This part closes a car fuel tank's top opening and carries a hinged strut and the gauge's connector. Datum: its axis and outer face, x into the tank.

- Tank: 120 mm opening; sealing ring of 122 mm bore and 7 mm cord under a rim 145 mm across and 3.5 mm thick; notch for a locating tab, out to 84 mm radius; lock ring that holds the rim down on the seal.
- Two 0.8 mm thick terminals at y ±8: blades along z at x -17.5, tips at z 34.5; tails at z 18.5, ending at x 12.5.
- Plug nose 35 x 15 mm, entering along z, grooved 4 mm off centre for a 1.6 mm key.
- Link 9.3 mm thick on a 4 mm pin along z at (49, 21, 35). Stop it at x 64, 10 mm either side of the pin, with up to 160 N.
- Return spring, 5.5 mm inside, seated at x 20, y 15.7, z 35; up to 28 N.
- Two 1.4 mm leads to anchor.
- Fuel, -40 to +80 C. 40,000 a year.

Fuel on one side, a seal on the rim and two terminals through the wall point to acetal, injection moulded over the terminals. The tool opens along the axis and parts at the rim's edge, so the ring's face has no parting line. Slides form the connector's socket, the cross holes in both towers and the tie's eye. The skirt is 118 mm across at its end and guides the flange into the opening.

The connector lies sideways on a hollow elbow. Coring leaves a 3.4 mm web round each terminal, 1.3 mm of plastic on each side of the metal, and 22 mm of every tail is covered. An off-centre key admits the plug one way only.

The link works in a rectangular tower with 2 mm walls at its mouth, 20 x 10 mm inside. The mouth is the stop both ways, and ribs tie the tower to the skirt. Crossed ribs inside it end at x 20 in a 5 mm peg for the return spring. Small forks grip the leads beside their joints, so movement doesn't work the solder. A second tower, an eye for a hose tie and a closed boss complete the moulding.

The model, in CadQuery:

```python
"""Flange."""

import math

import cadquery as cq

DRAFT = 0.6
WALL = 2
FLANGE_D, RIM_T, PLATE_T = 145, 3.5, 2.5
SKIRT_D, SKIRT_X = 118, 23  # enters the 120 mm tank opening
TAB_R, TAB_ANGLES, TAB_LIP_ANGLES = 83, (-17, 26), (-16, 7)
RIB_R, RIB_H, RIB_ANGLES = 56, 7, [(165, 195), (-46, -22)]
BOSS_D, BOSS_H, BOSS_Z = 35, 14, -21
SHROUD_W, SHROUD_H, SHROUD_X = 39, 19, -17.5
ELBOW_Z, SHROUD_Z, MOUTH_Z = 12, 25, 46
TOWER_W, TOWER_H, TOWER_X = 24, 14, 64
HINGE_X, HINGE_Y, HINGE_Z = 49, 21, 35
RIVET_HOLE = 4.2
TIE_RIB_X, TIE_RIB_T = 20, 1.4
SPARE_W, SPARE_H, SPARE_X, SPARE_AT, SPARE_ROLL = 13, 32, 75, (-43.5, 1.5), -12
SPARE_HOLE, SPARE_HOLE_D = (57, -39.3, 20), 4
TIE_EYE, TIE_EYE_SIZE = (32, -50, -9.7), (16, 12, 6)
LEAD_D = 1.4
FORK_X, FORK_Z = 12, 7
PLUG_KEY, PLUG_KEY_Y = 1.6, 4
BLADE_W, BLADE_T, BLADE_L, BLADE_PITCH = 1.5, 0.8, 16, 16
TAIL_W, TAIL_L, TAIL_HOLE_X, TAIL_HOLE_D = 4, 30, 27.5, 1.5
TAIL_Z, TERMINAL_R = (ELBOW_Z + SHROUD_Z) / 2, 0.4
TAIL_EDGE = [(7, TAIL_W / 2), (8, 1), (13, 1), (14, TAIL_W / 2), (TAIL_L, TAIL_W / 2)]  # the waist anchors it in the plastic
TERMINAL_OUTLINE = [(-TAIL_W / 2, -TAIL_W / 2), *[(x, -y) for x, y in TAIL_EDGE], *TAIL_EDGE[::-1], (BLADE_W / 2, TAIL_W / 2),
                    (BLADE_W / 2, BLADE_L), (-BLADE_W / 2, BLADE_L), (-BLADE_W / 2, TAIL_W / 2), (-TAIL_W / 2, TAIL_W / 2)]
HEEL_Y, PEG_D, PEG_L = -5.3, 5, 3  # the return spring's line beside the pin, and the peg in its end


def span(u0, u1, v0, v1):
    """The corners of a rectangle."""
    return [(u0, v0), (u1, v0), (u1, v1), (u0, v1)]


def rounded(w, h, corner, centres=((0, 0),)):
    """Rectangles with rounded corners."""
    return cq.Sketch().push(centres).rect(w, h).reset().vertices().fillet(corner)


def sector(outer, width, angles, corner, inset=0):
    """A piece of a ring with rounded corners, its outline moved in by the inset."""
    def at(radius, angle, side):
        a = math.radians(angle) + side * math.asin(inset / radius)
        return (radius * math.cos(a), radius * math.sin(a))

    r0, r1 = outer - width + inset, outer - inset
    a0, a1 = angles
    mid = (a0 + a1) / 2
    return (
        cq.Sketch()
        .arc(at(r1, a0, 1), at(r1, mid, 0), at(r1, a1, -1))
        .segment(at(r1, a1, -1), at(r0, a1, -1))
        .arc(at(r0, a1, -1), at(r0, mid, 0), at(r0, a0, 1))
        .segment(at(r0, a0, 1), at(r1, a0, 1))
        .assemble()
        .vertices()
        .fillet(corner - inset)
    )


def drafted(workplane, outline, depth, taper):
    """A loft with drafted sides; outline(inset) draws its section."""
    inset = abs(depth) * math.tan(math.radians(taper))
    return workplane.placeSketch(outline(0), outline(inset).moved(cq.Location((0, 0, depth)))).loft()


def lead_grip(leads):
    """A slot along v that squeezes its leads, behind a barbed neck with a lead-in."""
    w, neck = LEAD_D / 2 - 0.1, leads * LEAD_D
    side = [(w, 0), (w, neck - 0.3), (w - 0.1, neck), (w + 0.4, neck + 2)]
    return side + [(-u, v) for u, v in side[::-1]]


def make_terminal():
    outline = (
        cq.Sketch()
        .polygon([*TERMINAL_OUTLINE, TERMINAL_OUTLINE[0]])
        .vertices()
        .fillet(TERMINAL_R)
        .reset()
        .push([(TAIL_HOLE_X, 0)])
        .circle(TAIL_HOLE_D / 2, mode="s")
    )
    return cq.Workplane("XZ").placeSketch(outline).extrude(BLADE_T)


TERMINALS = [(SHROUD_X, (side * BLADE_PITCH + BLADE_T) / 2, TAIL_Z) for side in (1, -1)]

roll = math.radians(SPARE_ROLL)
spare = cq.Plane(origin=(0, 0, 0), xDir=(0, math.cos(roll), math.sin(roll)), normal=(1, 0, 0))
elbow_x, elbow_h = SHROUD_X - SHROUD_H / 2 - 0.3, SHROUD_Z - ELBOW_Z

# Disc and skirt; the O-ring seals on the rim's underside
r, k = FLANGE_D / 2, SKIRT_D / 2
profile = (
    cq.Sketch()
    .polygon([(0, 0), (PLATE_T, 0), (PLATE_T, k - 2.3), (SKIRT_X, k - WALL), (SKIRT_X, k), (RIM_T, k + 0.3), (RIM_T, r),
              (0, r - 0.1), (0, 0)])
    .vertices(cq.selectors.NearestToPointSelector((0, r - 0.1, 0)))
    .fillet(2)
    .reset()
    .vertices(cq.selectors.BoxSelector((0, 1, -1), (SKIRT_X + 1, k + 1, 1)))
    .chamfer(0.4)
)
p = cq.Workplane("XY").placeSketch(profile).revolve(360, (0, 0, 0), (1, 0, 0))

# Tab that lines the flange up on the tank
p = p.union(
    drafted(cq.Workplane("YZ", origin=(RIM_T, 0, 0)), lambda inset: sector(TAB_R, 15, TAB_ANGLES, 1.5, inset), -RIM_T, 1)
)
p = p.union(cq.Workplane("YZ").placeSketch(sector(TAB_R - 3, 4, TAB_LIP_ANGLES, 1)).extrude(-1))

# Curved ribs and closed boss
for angles in RIB_ANGLES:
    p = p.union(drafted(cq.Workplane("YZ"), lambda inset: sector(RIB_R, 3, angles, 1.2, inset), -RIB_H, 1))
boss = (
    cq.Workplane("YZ", origin=(0, 0, BOSS_Z))
    .circle(BOSS_D / 2)
    .extrude(-BOSS_H, taper=1.5)
    .faces("<X")
    .edges()
    .fillet(2)
)
p = (
    p.union(boss)
    .edges(cq.selectors.BoxSelector((-0.1, -BOSS_D / 2, BOSS_Z - BOSS_D / 2), (0.1, BOSS_D / 2, BOSS_Z + BOSS_D / 2)))
    .fillet(1)
)
p = p.cut(
    cq.Workplane("YZ", origin=(PLATE_T, 0, BOSS_Z)).circle(BOSS_D / 2 - PLATE_T).extrude(-BOSS_H, taper=1.5)
)

# Connector: elbow, shroud with two guide rails and two lugs, latch ramp
elbow = (
    cq.Workplane("YZ", origin=(0, 0, TAIL_Z))
    .placeSketch(cq.Sketch().rect(SHROUD_W + 1.5, elbow_h).vertices("<Y").fillet(6))
    .extrude(elbow_x, taper=1)
    .faces("<X")
    .edges("not >Z")
    .fillet(3)
)
p = p.union(elbow)
u, v = SHROUD_H / 2, SHROUD_W / 2
shroud = (
    cq.Sketch()
    .polygon([(-u, -v), (u + 1.3, -v), (u + 1.3, -v + 2.2), (u, -v + 2.2), (u, v - 2.2), (u + 1.3, v - 2.2),
              (u + 1.3, v), (-u, v), (-u, -v)])
    .vertices("<X")
    .fillet(4.5)
)
p = p.union(
    cq.Workplane("XY", origin=(SHROUD_X, 0, SHROUD_Z - 1))
    .placeSketch(shroud)
    .extrude(MOUTH_Z - SHROUD_Z + 1, taper=DRAFT)
)
lug_y = (SHROUD_W - 11.5) / 2
p = p.union(
    cq.Workplane("YZ", origin=(SHROUD_X - SHROUD_H / 2 + 1, 0, MOUTH_Z - 6))
    .placeSketch(rounded(3, 10, 0.6, [(-lug_y, 0), (lug_y, 0)]))
    .extrude(-2.3, taper=1)
)
p = p.union(
    cq.Workplane("XZ", origin=(SHROUD_X - SHROUD_H / 2, 0, MOUTH_Z - 12))
    .polyline([(0.5, 0), (0.5, 6), (-1, 1), (-1, 0.1)])
    .close()
    .extrude(2, both=True)
)
p = p.cut(
    cq.Workplane("XY", origin=(SHROUD_X, 0, MOUTH_Z))
    .placeSketch(rounded(SHROUD_H - 3.2, SHROUD_W - 3.2, 2.9))
    .extrude(SHROUD_Z - MOUTH_Z, taper=DRAFT)
)
p = p.union(
    cq.Workplane("XY", origin=(SHROUD_X - SHROUD_H / 2 + 2.5, PLUG_KEY_Y, SHROUD_Z))
    .rect(3, PLUG_KEY)  # off centre, so that the plug fits one way only
    .extrude(MOUTH_Z - SHROUD_Z - 3, taper=DRAFT)
)
p = p.cut(
    cq.Workplane("YZ", origin=(elbow_x, 0, SHROUD_Z + 7)).rarray(19, 1, 2, 1).circle(1.1).extrude(1.1)
)
p = p.cut(
    cq.Workplane("YZ", origin=(elbow_x, 0, TAIL_Z - 1)).rarray(BLADE_PITCH, 1, 2, 1).slot2D(5, 2).extrude(1.1)
)
core = (  # cored between the terminals
    rounded(SHROUD_W - 3, elbow_h - 4.6, 3.5)
    .reset()
    .push([(-BLADE_PITCH / 2, 0), (BLADE_PITCH / 2, 0)])
    .rect(3.4, elbow_h, mode="s")
)
p = p.cut(cq.Workplane("YZ", origin=(PLATE_T, 0, TAIL_Z)).placeSketch(core).extrude(elbow_x, taper=DRAFT))

# Hinge tower and spare tower
for plane, centre, w, h, x in ((cq.Plane.named("YZ"), (HINGE_Y, HINGE_Z), TOWER_W, TOWER_H, TOWER_X),
                               (spare, SPARE_AT, SPARE_W, SPARE_H, SPARE_X)):
    top = cq.Workplane(plane).workplane(offset=x).center(*centre)
    p = p.union(
        drafted(top, lambda inset: rounded(w - 2 * inset, h - 2 * inset, 1.2 - inset), PLATE_T - x, -DRAFT)
    )
    p = p.cut(top.rect(w - 2 * WALL, h - 2 * WALL).extrude(PLATE_T - x, taper=DRAFT))
p = p.cut(
    cq.Workplane("XY", origin=(HINGE_X, HINGE_Y, HINGE_Z)).circle(RIVET_HOLE / 2).extrude(TOWER_H / 2 + 1, both=True)
)
p = p.cut(cq.Workplane("XY", origin=SPARE_HOLE).circle(SPARE_HOLE_D / 2).extrude(10))

# Ribs that tie both towers to the skirt
hinge_ribs = cq.Workplane("YZ", origin=(TIE_RIB_X, HINGE_Y, HINGE_Z))
spare_ribs = cq.Workplane(spare).workplane(offset=TIE_RIB_X).center(-SKIRT_D / 2, SPARE_AT[1])
skirt_core = cq.Workplane("YZ").circle(SKIRT_D / 2 - 1).extrude(SKIRT_X)
for ribs, w, h in ((hinge_ribs, 2 * SKIRT_D, TIE_RIB_T),
                   (hinge_ribs, TIE_RIB_T, 2 * SKIRT_D),
                   (spare_ribs.center(0, -SPARE_H / 4), 42, TIE_RIB_T),
                   (spare_ribs.center(0, SPARE_H / 4), 42, TIE_RIB_T)):
    rib = drafted(ribs, lambda inset: cq.Sketch().rect(w - 2 * inset, h - 2 * inset), PLATE_T - TIE_RIB_X, -DRAFT)
    p = p.union(rib.intersect(skirt_core))

# Seat and peg for the return spring, on crossed ribs in the hinge tower
seat = cq.Workplane("YZ", origin=(TIE_RIB_X, HINGE_Y + HEEL_Y, HINGE_Z))
p = p.union(
    drafted(seat, lambda inset: cq.Sketch().rect(TIE_RIB_T - 2 * inset, TOWER_H - WALL - 2 * inset),
            PLATE_T - TIE_RIB_X, -DRAFT)
)
for w, h in ((TIE_RIB_T, PEG_D), (PEG_D, TIE_RIB_T)):
    p = p.union(seat.rect(w, h).extrude(PEG_L, taper=3))

# Eye for a hose tie, beside the spare tower
for corners, height in ((span(-48, -45.2, -27, -14), 43.5), (span(-51, -43.5, -28.5, -25.7), 44.5)):
    p = p.union(
        cq.Workplane(spare).workplane(offset=PLATE_T).polyline(corners).close().extrude(height, taper=DRAFT)
    )
p = p.cut(cq.Workplane("XY", origin=TIE_EYE).box(*TIE_EYE_SIZE))

# Forks that grip the leads beside their solder joints
p = p.union(
    cq.Workplane("YZ", origin=(PLATE_T, 0, FORK_Z))
    .rarray(BLADE_PITCH, 1, 2, 1)
    .rect(5, 2.4)
    .extrude(FORK_X + 2.5 - PLATE_T, taper=DRAFT)
)
for side in (1, -1):
    p = p.cut(
        cq.Workplane("XY", origin=(FORK_X - LEAD_D / 2, side * BLADE_PITCH / 2, FORK_Z))
        .polyline([(v, -u) for u, v in lead_grip(1)])
        .close()
        .extrude(1.5, both=True)
    )
for place in TERMINALS:
    p = p.cut(make_terminal().translate(place))

result = p
```
